A stainless hollow spindle in a camera head ends in an M12 x 1 thread that projects 5 mm behind its rear bearing, a 6901. The nut on it must hold that bearing's inner ring, 12 mm inside and 15.8 outside, and through a sleeve the disc springs of a slip clutch, which push with 217 N. It turns with the spindle at up to 36 degrees a second and must not touch the bearing's outer ring. A gearmotor passes 13.6 mm from the axis on one side, and a slip ring on a circuit board comes within 5.6 mm behind the bearing. The space is dry; 200 nuts are needed a year.

Stainless on stainless tends to seize in a fine thread, and this nut has to come off whenever the clutch is shimmed again. I make it of brass, turned and tapped from bar.

A 14.6 mm nose, 1 mm long, bears on the inner ring only. Behind it the nut grows to 17 mm, clear of the outer ring by that millimetre and 5 mm from the motor. Two milled flats 15 mm apart take a thin spanner before the board is fitted. The nut is 4.7 mm long, so it ends 0.3 mm short of the spindle's tip and has more than four turns of thread. For 217 N that is plenty. Thread locker keeps it from creeping loose as the head turns both ways.

The part in build123d (millimetres):

```python
"""Spindle nut. z runs forward along the spindle's axis; the rear face of the bearing, on which the nose bears, is at z = 64."""

import math
from collections import namedtuple
from build123d import *

REAR_BEARING = 64
X, Y, Z = Vector(1, 0, 0), Vector(0, 1, 0), Vector(0, 0, 1)
Bow = namedtuple("Bow", "x y radius")  # an arc to this point; a positive radius turns left


def path(*corners):
    """A closed run of lines and arcs. A corner is (x, y), (x, y, radius) or (x, y, -chamfer)."""
    run = []
    for before, corner, after in zip(corners[-1:] + corners, corners, corners[1:] + corners[:1]):
        here, size = Vector(corner[:2]), sum(corner[2:])
        if not size:
            run.append(corner[:2])
            continue
        back, on = ((Vector(p[:2]) - here).normalized() for p in (before, after))
        leg = size / math.tan(math.radians(back.get_angle(on)) / 2) if size > 0 else -size
        start, end = (tuple(here + way * leg)[:2] for way in (back, on))
        run += [start, Bow(*end, math.copysign(size, on.cross(back).Z)) if size > 0 else end]
    return run


def region(run, plane=Plane.XY):
    """The face inside a run, on a plane."""
    edges = []
    for a, b in zip(run, run[1:] + run[:1]):
        p, q = Vector(a[:2]), Vector(b[:2])
        if (q - p).length < 1e-6:
            continue
        if isinstance(b, Bow):
            sag = abs(b.radius) - math.sqrt(max(b.radius**2 - (q - p).length ** 2 / 4, 0))
            edges.append(Edge.make_three_point_arc(p, (p + q) / 2 + (q - p).normalized().cross(Z) * math.copysign(sag, b.radius), q))
        else:
            edges.append(Edge.make_line(p, q))
    face = Face(Wire(edges))
    return plane * (face if face.normal_at().Z > 0 else -face)


def rounded(w, h, r=0, x=0, y=0):
    return path(*((x + i * w / 2, y + j * h / 2, r) for i, j in ((-1, -1), (1, -1), (1, 1), (-1, 1))))


def disc(d, x=0, y=0):
    return rounded(d, d, d / 2, x, y)


def prism(run, axis, start, end, mode=Mode.ADD):
    """Extrudes a run along an axis. Its coordinates are (y, z) along X, (x, z) along Y and (x, y) along Z."""
    plane, way = {"X": (Plane.YZ.offset(start), X), "Y": (Plane.XZ.offset(-start), Y), "Z": (Plane.XY.offset(start), Z)}[axis]
    extrude(region(run, plane), amount=abs(end - start), dir=way * math.copysign(1, end - start), mode=mode)


def cut(run, axis, start, end):
    prism(run, axis, start, end, Mode.SUBTRACT)


def spin(profile, mode=Mode.ADD):
    """Revolves a profile (radius, z) about Z."""
    revolve(region(profile, Plane.XZ), Axis.Z, mode=mode)


def flats(section, start, end):
    """Mills a shaft down to a section between two heights."""
    with BuildPart(mode=Mode.PRIVATE) as waste:
        prism(disc(60), "Z", start, end)
        cut(section, "Z", start, end)
    add(waste.part, mode=Mode.SUBTRACT)


SPINDLE_END = REAR_BEARING - 5
NUT_D, NUT_FLATS, NUT_SHOULDER = 17, 15, REAR_BEARING - 1
SPINDLE_NUT = path((6, SPINDLE_END + 0.3), (NUT_D / 2, SPINDLE_END + 0.3, -0.3), (NUT_D / 2, NUT_SHOULDER, -0.3), (7.3, NUT_SHOULDER), (7.3, REAR_BEARING), (6, REAR_BEARING))

with BuildPart() as nut:
    spin(SPINDLE_NUT)
    flats(rounded(NUT_FLATS, 30), SPINDLE_END, NUT_SHOULDER)

result = nut.part
```
